A lab centrifuge swaps between two plastic rotors. This piece joins either one to the motor at 6,000 rpm. Heights are above the motor's face.

- Motor shaft: 3.175 mm across, ending at 13 mm with a 0.2 mm chamfer. A 13 mm boss round it reaches 4.5 mm. Torque is at most 0.16 N m.
- Rotor socket: roof at 20.5 mm, mouth at 10.5 mm. Its bore is 14.04 mm at height 12.5 mm and narrows upward by 0.55° a side; two flats are 12.04 mm apart at the roof.
- Two springy hooks on the socket's round sides reach in to 6.5 mm radius. Their 45° upper faces cross 7 mm radius at height 12.62 mm. They must pull the rotor down, yet let go by hand under 25 N.
- A fixed rubber collar, fitted afterwards, has a 14 mm bore and a lip 16.2 mm across, topping out at 7.6 mm. Drips must fall outside it. The motor sways 1 mm.
- Wiped with water and 70% ethanol.
- 20,000 a year.

Both rotors must run true on one shaft, so bore, taper and groove are turned in one chucking. Brass C360 cuts freely and needs no plating against water or ethanol. Two opposite flats are then milled, which keeps the balance.

The 3.16 mm bore presses on the shaft with 0.015 mm interference, so no set screw upsets the balance. It is blind: the shaft's end lands in the drill point and sets the height.

The 0.55° taper leaves 0.02 mm a side when seated and frees itself as the rotor lifts. The flats, 12 mm apart, carry 160 N mm / 7.2 mm = 22 N at their edges.

The top is 10 mm across and widens over 2 mm, which spreads the hooks. They drop into a groove 0.6 mm deep. Its 45° flank turns their spring force into a downward pull and lets a firm tug open them.

A 19 mm slinger overhangs the collar's lip by 1.4 mm all round. The 10 mm neck clears the collar's bore by 2 mm, more than the sway.

The model, in build123d:

```python
"""Drive hub. z = 0 is its top. The slinger overhangs the collar's lip, so that drips run off outside"""

from math import radians, tan
from build123d import *

DOWN = (Align.CENTER, Align.CENTER, Align.MAX)
MOTOR_Z = 60.5
SHAFT_L = 13
HUB_Z, HUB_D, HUB_L, HUB_BORE, HUB_FLATS, FLAT_L = 81, 14, 15, 3.16, 12, 10.3
HUB_LEAD, HUB_TAPER, GROOVE_Z, GROOVE_D, NECK_D = 2, 0.55, 8, 12.8, 10
SLINGER_D, SLINGER_Z, SLINGER_T = 19, 10.5, 1
BORE_L, BORE_LEAD = MOTOR_Z + SHAFT_L - (HUB_Z - HUB_L) - 0.1, 0.4  # the shaft's end lands in the drill's point and sets the height


def turned(points):
    """An (r, z) outline revolved about z."""
    with BuildPart() as ring:
        with BuildSketch(Plane.XZ):
            Polygon(*points, align=None)
        revolve()
    return ring.part


def hub_radius(z):
    return HUB_D / 2 - (GROOVE_Z + z) * tan(radians(HUB_TAPER))


def hub_outline():
    """(r, z) from the top down: lead-in, taper, groove, slinger and neck."""
    r, groove, under = HUB_D / 2, GROOVE_D / 2, -SLINGER_Z - SLINGER_T
    return [(r - HUB_LEAD, 0), (hub_radius(-HUB_LEAD), -HUB_LEAD), (r, -GROOVE_Z), (groove, groove - r - GROOVE_Z), (groove, -SLINGER_Z),
            (SLINGER_D / 2, -SLINGER_Z), (SLINGER_D / 2, under), (NECK_D / 2, under), (NECK_D / 2, -HUB_L)]


r, floor = HUB_BORE / 2, BORE_L - HUB_L
with BuildPart() as hub:
    add(turned([(0, 0), *hub_outline(), (r + BORE_LEAD, -HUB_L), (r, BORE_LEAD - HUB_L), (r, floor), (0, floor + 0.3 * HUB_BORE)]))
    with GridLocations(0, HUB_FLATS + 4, 1, 2):
        Box(HUB_D, 4, FLAT_L, align=DOWN, mode=Mode.SUBTRACT)

result = hub.part
```
